- Insulates the front end of a servo motor's stator core and shapes the wire as it turns from slot to slot.
- Datum: core end face z = 0, z away from the core, mm.
- Core: bore 51; twelve teeth 7.2 wide; slots from 26.8 to 35.5 from the axis, corners radius 0.5, mouths 2.6 wide; four 2 mm holes at radius 36.8, at 45° and quarter turns, each in line with a tooth.
- Slot liners, 0.2 thick, stand 3 out of the core and need backing.
- Each tooth takes 40 turns of wire, 0.74 over the enamel, wound under tension.
- The whole end is then potted in a cup 77 across, to z = 9.5.
- A 50.2 rotor turns inside, and the front shield's hub, 50.4 across, reaches in as far as z = 3.8.
- Winding up to 125 °C, class F system.
- 20,000 needed yearly.

One ring does the work of twelve loose bobbins and goes on in a single press. PPS-GF40 stands the heat and fills thin walls, so I mould it, parted at the face that lies on the core.

The ring is 76 mm outside and 51.4 mm inside, clear of the cup, the rotor and the hub. Its first 3 mm follow the slots 0.05 mm back from the iron and support the liners. Over each tooth a saddle rises to 4.5 mm with its edges rounded 1.5 mm, so the wire isn't bent over a corner. A 1 mm cheek on the inside and the outer wall, both 8 mm high, keep the turns from sliding off.

The saddles are cored from below to avoid thick lumps. Four pegs, 2.06 mm in 2 mm holes, hold the ring until the resin sets. The mould gates on a peg's end, where the mark disappears into the core.

The model, in CadQuery:

```python
"""Bobbin end."""

import math
import cadquery as cq

DRAFT = 0.6  # on the outer wall and the cheeks
LEAD_IN = 0.4
TEETH = 12
BORE_D, TOOTH_W, SLOT_MOUTH = 51, 7.2, 2.6
SHOE_AT, YOKE_AT, SLOT_R = 26.8, 35.5, 0.5  # along a tooth, from the axis
TOOTH_ANGLES = [(k + 0.5) * 360 / TEETH for k in range(TEETH)]
SLOT_ANGLES = [k * 360 / TEETH for k in range(TEETH)]
CUFF = 3
CROWN = 1.5
SADDLE = CUFF + CROWN
BOBBIN_OD, BOBBIN_ID, BOBBIN_HIGH, BOBBIN_PLAY = 76, 51.4, 8, 0.05
CHEEK_T, CHEEK_HALF = 1, 5.4
SADDLE_POCKET = (7, 4.5, 31.8)  # length, width, middle along the tooth
PEG_D, PEG_L, PEG_R, PEG_FIT = 2, 3, 36.8, 0.06


def polar(radius, angle):
    return radius * math.cos(math.radians(angle)), radius * math.sin(math.radians(angle))


def spun(point, angle):
    """The point turned about the origin."""
    c, s = polar(1, angle)
    return point[0] * c - point[1] * s, point[0] * s + point[1] * c


def slot_corners(lined=0):
    """The winding slot that lies along +x, between two teeth, open to the bore; a negative lining sets all but its mouth back from the iron."""
    half, mouth, flank = 180 / TEETH, SLOT_MOUTH / 2, TOOTH_W / 2 + lined
    inner, outer = SHOE_AT + lined, YOKE_AT - lined
    shoe = (inner - mouth * math.sin(math.radians(half))) / math.cos(math.radians(half))
    side = [(BORE_D / 2 - 1, mouth), (shoe, mouth), spun((inner, -flank), half), spun((outer, -flank), half)]
    return [(x, -y) for x, y in side] + [(outer / math.cos(math.radians(half)), 0)] + side[::-1]


def saddle_pocket():
    """Each saddle is cored from below."""
    length, width, middle = SADDLE_POCKET
    return (
        cq.Workplane("XY", origin=(middle, 0, 0))
        .rect(length, width)
        .extrude(CUFF)
        .edges("|Z")
        .fillet(1)
    )


def make_bobbin_end():
    """One ring covers a whole end of the core and backs the liners' cuffs. Each tooth has a saddle for the wire, between a cheek and the outer wall."""
    flank, shoe, yoke = TOOTH_W / 2 - BOBBIN_PLAY, SHOE_AT - BOBBIN_PLAY, YOKE_AT + BOBBIN_PLAY
    wall_high = BOBBIN_HIGH - CUFF

    cheek = (
        cq.Workplane("XY", origin=(shoe - CHEEK_T / 2, 0, CUFF))
        .rect(CHEEK_T, 2 * CHEEK_HALF)
        .extrude(wall_high, taper=DRAFT)
    )

    # the wall's opening widens upwards
    corners = [polar(yoke / math.cos(math.pi / TEETH), angle) for angle in SLOT_ANGLES]
    opening = cq.Sketch().polygon(corners + corners[:1]).vertices().fillet(SLOT_R + BOBBIN_PLAY)
    wall = (
        cq.Workplane("XY", origin=(0, 0, CUFF))
        .circle(BOBBIN_OD / 2)
        .extrude(wall_high, taper=DRAFT)
        .cut(
            cq.Workplane("XY", origin=(0, 0, CUFF))
            .placeSketch(opening)
            .extrude(wall_high, taper=-DRAFT)
        )
    )

    saddle = (
        cq.Workplane("XY")
        .box(yoke - shoe + CHEEK_T, 2 * flank, SADDLE, centered=(False, True, False))
        .edges("|X and >Z")
        .fillet(CROWN)
        .translate((shoe - CHEEK_T / 2, 0, 0))
    )

    # all corners of the slot are rounded but those of its mouth
    slot = (
        cq.Workplane("XY")
        .polyline(slot_corners(-BOBBIN_PLAY))
        .close()
        .extrude(CUFF)
        .edges("|Z")
        .filter(lambda e: abs(e.Center().y) > SLOT_MOUTH or e.Center().x > YOKE_AT)
        .fillet(SLOT_R + BOBBIN_PLAY)
    )

    bobbin = cq.Workplane("XY").circle(BOBBIN_OD / 2).circle(BOBBIN_ID / 2).extrude(CUFF)
    for angle in SLOT_ANGLES:
        bobbin = bobbin.cut(slot.rotate((0, 0, 0), (0, 0, 1), angle))
    bobbin = bobbin.union(wall)

    pocket = saddle_pocket()
    for angle in TOOTH_ANGLES:
        bobbin = (
            bobbin.union(cheek.rotate((0, 0, 0), (0, 0, 1), angle))
            .union(saddle.rotate((0, 0, 0), (0, 0, 1), angle))
            .cut(pocket.rotate((0, 0, 0), (0, 0, 1), angle))
        )

    pegs = (
        cq.Workplane("XY")
        .polarArray(PEG_R, 45, 360, 4)
        .circle((PEG_D + PEG_FIT) / 2)
        .extrude(-PEG_L)
    )
    return bobbin.union(pegs).faces("<Z").edges().chamfer(LEAD_IN)


result = make_bobbin_end()
```
